- Closes the lower end of a concrete mixer's turning drum, between a thick floor plate and the barrel.
- Datum: the drum's axis and the floor's inside face. The floor plate has a 324 mm step that passes down through this part, and a 346 mm rim that rests on its inside face. The barrel is 670 mm inside, with a 2 mm wall, and begins 68 mm above the datum.
- A ring of 458 mm outside diameter, which shields a gear, is attached underneath.
- The drum and a 240 kg batch bend this joint with up to 700 N m while turning.
- Wet concrete scours the inside, and nothing may leak.
- Volume: 1,500 a year.

The part is a shallow cone with a flat ring in its middle. I spin it from 2 mm DC01, which forms easily and matches the barrel's wall for a sound seam weld. At 1,500 a year spinning needs only a former, where a press needs a large pair of dies.

The flat runs from 162.2 mm radius, 0.2 mm clear of the plate's step, to a corner at 175 mm. The plate's rim laps it by almost 11 mm, and it also gives the spinner a face to clamp. From there the wall rises at 23° to meet the barrel at 335 mm radius. The corner has a 6 mm inside radius, three thicknesses, which spins without thinning much and leaves no sharp groove for concrete.

The 700 N m puts about 7.3 N on each millimetre of the 175 mm circle. Along the sloping wall that is 19 N/mm, or some 9 MPa of direct stress. Bending at the corner is to be tested. Continuous welds make it tight.

The part in FreeCAD (millimetres):

```python
"""Drum bottom."""

import math

import FreeCAD as App
import Part
from FreeCAD import Vector

SHELL = 2
SLIP = 0.4
DRUM_R = 335
FLOOR_R = 175
KNUCKLE = 6
FLOOR_Z = -163
BARREL_Z = -95
FLOOR_STEP_D = 324

inner_r = (FLOOR_STEP_D + SLIP) / 2
height = BARREL_Z - FLOOR_Z
slope = math.atan2(height, DRUM_R - FLOOR_R)
knuckle_x = FLOOR_R - KNUCKLE * math.tan(slope / 2)


def knuckle_point(radius, angle):
    """Point on the knuckle, with the angle measured from straight down."""
    return Vector(knuckle_x + radius * math.sin(angle), 0, KNUCKLE - radius * math.cos(angle))


top_inner = Vector(inner_r, 0, 0)
top_floor = Vector(knuckle_x, 0, 0)
top_knuckle = knuckle_point(KNUCKLE, slope)
top_rim = Vector(DRUM_R, 0, height)
under_rim = Vector(DRUM_R + SHELL * math.sin(slope), 0, height - SHELL * math.cos(slope))
under_knuckle = knuckle_point(KNUCKLE + SHELL, slope)
under_floor = Vector(knuckle_x, 0, -SHELL)
under_inner = Vector(inner_r, 0, -SHELL)

profile = Part.Wire([
    Part.makeLine(top_inner, top_floor),
    Part.Arc(top_floor, knuckle_point(KNUCKLE, slope / 2), top_knuckle).toShape(),
    Part.makeLine(top_knuckle, top_rim),
    Part.makeLine(top_rim, under_rim),
    Part.makeLine(under_rim, under_knuckle),
    Part.Arc(under_knuckle, knuckle_point(KNUCKLE + SHELL, slope / 2), under_floor).toShape(),
    Part.makeLine(under_floor, under_inner),
    Part.makeLine(under_inner, top_inner),
])

result = Part.Face(profile).revolve(Vector(0, 0, 0), Vector(0, 0, 1), 360)
Part.show(result)
```
